- Place: between two packs of compression springs that stand end to end in a robot's balancer. It keeps both packs in line so that neither buckles.
- Springs in each pack, one inside the other: outer 178 mm across with 19 mm wire, 351 mm long as fitted; inner 134 mm across with 14 mm wire, 343 mm long.
- From end seat to end seat the packs have 712 mm. On each end seat the inner spring stands on a step 4 mm high.
- Through the middle runs a hard-chromed drawbar, 50 mm across. Round the outside is a steel tube with a 182 mm bore.
- The springs press with 5.7 to 14.8 kN. With each full lift the guide slides about 140 mm along the bar.
- Packed with grease and closed for years.
- One a robot, 300 a year.

It must slide on chrome for years without scoring it, and it carries only pressure passed straight from one spring to the next. Acetal does both, and turns quickly from hollow bar.

Two 351 mm packs in 712 mm leave 10 mm, which is the flange's thickness. The flange is 178 mm across like the outer springs, and so stays 2 mm clear of the tube. The outer springs' ring of contact is about 9,500 mm², so even the full 14.8 kN on it would press with only 1.6 MPa.

The inner springs are 8 mm shorter, so on each side they sit on a step 4 mm high. That step is 138 mm across and centres the outer spring, whose inside is 140 mm. A 104 mm hub centres the inner one and reaches 26 mm from the flange. The long hubs give a bore of 62 mm on the bar, 50.2 mm wide, so the guide doesn't tilt.

The model, in FreeCAD:

```python
"""Spring guide."""

import FreeCAD as App
import Part
from FreeCAD import Vector

LEAD_IN = 0.8  # chamfer at seats and shaft ends

DRAWBAR_D = 50
SPRING_LENGTH, SPRING_STEP, GUIDE_FLANGE, SPRING_SPIGOT = 351, 4, 10, 26  # two packs stand end to end, too short to buckle; the inner springs sit on the steps that centre the outer ones
OUTER_SPRING, INNER_SPRING = (178, 19, 7.5, 430, SPRING_LENGTH), (134, 14, 10, 440, SPRING_LENGTH - 2 * SPRING_STEP)  # outside, wire, active coils, free, fitted; in all 33 N/mm, from 5.7 to 14.8 kN


def revolved(points):
    """A body of revolution about z from (radius, z) points."""
    profile = [Vector(r, 0, z) for r, z in points]
    face = Part.Face(Part.makePolygon(profile + profile[:1]))
    return face.revolve(Vector(0, 0, 0), Vector(0, 0, 1), 360)


def contour(start, steps, way):
    """(radius, z) points along the steps of a turned piece, with its edges chamfered; way is 1 outside and -1 inside."""
    points, sizes = [], [None, *(d for d, _ in steps), None]
    for (d, z1), z0, before, after in zip(steps, [start, *(z for _, z in steps)], sizes, sizes[2:]):
        edge = lambda other: min(LEAD_IN, (z1 - z0) / 4) if other is None or way * (d - other) > 3 else 0
        a, b, r = edge(before), edge(after), d / 2
        points += [(r - way * a, z0), (r, z0 + a)] if a else [(r, z0)]
        points += [(r, z1 - b), (r - way * b, z1)] if b else [(r, z1)]
    return points


SPRING_HUB, SPRING_COLLAR = (outside - 2 * wire - 2 for outside, wire, *_ in (INNER_SPRING, OUTER_SPRING))

# steps of (diameter, up to z) from start, outside and inside
start = -SPRING_SPIGOT
outside = [
    (SPRING_HUB, -SPRING_STEP),
    (SPRING_COLLAR, 0),
    (OUTER_SPRING[0], GUIDE_FLANGE),
    (SPRING_COLLAR, GUIDE_FLANGE + SPRING_STEP),
    (SPRING_HUB, GUIDE_FLANGE + SPRING_SPIGOT),
]
inside = [(DRAWBAR_D + 0.2, GUIDE_FLANGE + SPRING_SPIGOT)]

result = revolved(contour(start, outside, 1) + contour(start, inside, -1)[::-1])
Part.show(result)
```
